- Holds a slide-in battery under the floor plate of an outdoor robot, and is the lowest part of its body.
- Datum: robot's middle and the ground. The floor plate's underside is at 252 mm.
- Battery: 300 × 184 × 132 mm, 13 kg, sliding out to the left; its underside is at 113.5.
- Two slide rails carry it, 82 mm either side of the middle. Each has three M4 threads in its underside, at 158 and 18 left and 122 right.
- A side door at each end turns on a hinge whose pin is 198 mm out and 106 up. The hinge's leaf has M4 threads 184 mm out, ±50 from the middle. An open door hangs down past the bay.
- Jolts of 3 g; spray and grit from below; nothing lower than 95 mm.
- One per robot, 150 a year.

One channel does the job: 212 mm wide, 152 mm high and 442 mm long, bent from 2 mm S235 and welded to the floor plate along its upper edges. Separate hangers and a tray would leave gaps for grit and add joints.

At 3 g the battery weighs 383 N, half on each rail. The rail stands 22 mm from the wall, so the floor is bent by 191 × 0.022 = 4.2 N m. Spread over the battery's 300 mm length, 2 mm sheet sees about 21 MPa. Thicker sheet would only add mass.

The floor's underside is at 100 mm, which leaves room below it for low screw heads. The screws for rails and hinges pass from below through 4.5 mm holes, so nothing stands up in the battery's way. At both ends the floor stops 190 mm out, and the walls' lower corners are cut away, because the open door hangs there.

CAD program (FreeCAD, mm):

```python
"""Battery bay."""

import FreeCAD as App
import Part
from FreeCAD import Vector

HINGE_X = 198
HINGE_SCREW = 14
HINGE_SCREW_Y = 50
PLATE_Z = 252
BAY_Y = 106
BAY_Z = 100
BAY_T = 2
SLIDE_X = (-190, 154)
SLIDE_Y = 82
SLIDE_PITCH = 140
SIDES = (-1, 1)


def prism(points, way):
    """A closed polygon through points, extruded along way."""
    return Part.Face(Part.makePolygon([*points, points[0]])).extrude(way)


def bend(sheet, z, radius):
    """Round the two edges along x at height z."""
    edges = [e for e in sheet.Edges if abs(e.CenterOfMass.x) < 1e-3 and abs(e.CenterOfMass.z - z) < 1e-3]
    return sheet.makeFillet(radius, edges)


def holes(starts, diameter, depth):
    return [Part.makeCylinder(diameter / 2, depth, Vector(*start)) for start in starts]


def four(x, y, z):
    return [(i * x, j * y, z) for j in SIDES for i in SIDES]


HINGE_SCREWS = four(HINGE_X - HINGE_SCREW, HINGE_SCREW_Y, BAY_Z)
SLIDE_SCREWS = [(sum(SLIDE_X) / 2 + k * SLIDE_PITCH, s * SLIDE_Y, BAY_Z) for s in SIDES for k in (-1, 0, 1)]

floor_x = HINGE_X - 8  # the open door hangs past this edge

section = [
    (-BAY_Y, PLATE_Z),
    (-BAY_Y, BAY_Z),
    (BAY_Y, BAY_Z),
    (BAY_Y, PLATE_Z),
    (BAY_Y - BAY_T, PLATE_Z),
    (BAY_Y - BAY_T, BAY_Z + BAY_T),
    (-BAY_Y + BAY_T, BAY_Z + BAY_T),
    (-BAY_Y + BAY_T, PLATE_Z),
]
bay = prism([Vector(-221, y, z) for y, z in section], Vector(442, 0, 0))
bay = bend(bay, BAY_Z, 2 * BAY_T)
bay = bend(bay, BAY_Z + BAY_T, BAY_T)

for s in SIDES:
    corner = [(floor_x, 90), (floor_x, BAY_Z + 8), (221, BAY_Z + 16), (230, BAY_Z + 16), (230, 90)]
    bay = bay.cut(prism([Vector(s * x, -120, z) for x, z in corner], Vector(0, 240, 0)))

bay = bay.cut(holes(HINGE_SCREWS + SLIDE_SCREWS, 4.5, BAY_T))

result = bay.removeSplitter()
Part.show(result)
```
